Two cable conduits run along the outside of a robot's link arm, in an open channel between two cast fins. They need a cover. Measure x along the arm from its lower joint, z across it.
- Fins: at least 20 mm wide, tops in one plane. Their inner edges lie at z −179 and 112 (x 205), −172 and 96 (x 330), −148 and 92 (x 600), −123 and 92 (x 870).
- M6 threads, 12 deep, at x 220 (z −190, 123), x 315 (−183, 107), x 585 (−159, 103) and x 855 (−134, 103).
- The conduit clamps end 14 mm below the fin tops.
- Both ends stay open for the conduits.
- No overhang of more than 5 mm past the fins.
- It guards against knocks and oil, and comes off whenever cables are changed. The arm swings it at 84°/s.
- 400 a year.

With 14 mm of air above the clamps, the cover can be flat. It is 2 mm DC01 sheet, laser-cut, and weighs about 3 kg, light enough to hold in place with one hand.

Its long edges lie 20 mm outside the fins' inner edges, so the sheet rests on nearly their whole width. On the back, the fin is almost straight from x 330 to 870. One straight cut replaces the corner at x 600 and strays from the fin by only 2 mm. The other corners are rounded to 8 mm, as the cover is handled at every cable change.

Eight 6.6 mm holes match the threads, four along each fin. The sheet is therefore held at intervals of about 270 mm or less and can't drum much as the arm swings. The ends are plain cuts that leave the channel open.

CAD program (OpenSCAD, mm):

```openscad
// Channel cover, drawn flat: its y is the arm's z, and its face at z = 0 lies on the fins.

$fn = 96;
eps = 0.01;

CLEAR_6 = 6.6;
FIN = 20;
LID_SHEET = 2;
CORNER = 8;
CHANNEL = [[205, -179, 112], [330, -172, 96], [600, -148, 92], [870, -123, 92]];  // x, front z, back z between the fins
CHANNEL_SCREWS = [
    for (c = CHANNEL, z = [c[1] - FIN / 2 - 1, c[2] + FIN / 2 + 1])
        [c[0] + (c[0] < 300 ? 15 : -15), z]
];

// Rounds the outer and inner corners of a sketch.
module rounded(r) {
    offset(r = r) offset(r = -2 * r) offset(delta = r) children();
}

module outline() {
    front = [for (c = CHANNEL) [c[0], c[1] - FIN]];
    back = [
        for (i = [len(CHANNEL) - 1 : -1 : 0])
            if (CHANNEL[i][0] != 600) [CHANNEL[i][0], CHANNEL[i][2] + FIN]
    ];
    rounded(CORNER) polygon(concat(front, back));
}

module cover() {
    difference() {
        linear_extrude(LID_SHEET) outline();
        for (p = CHANNEL_SCREWS)
            translate([p[0], p[1], -eps])
                cylinder(h = LID_SHEET + 2 * eps, d = CLEAR_6);
    }
}

cover();
```
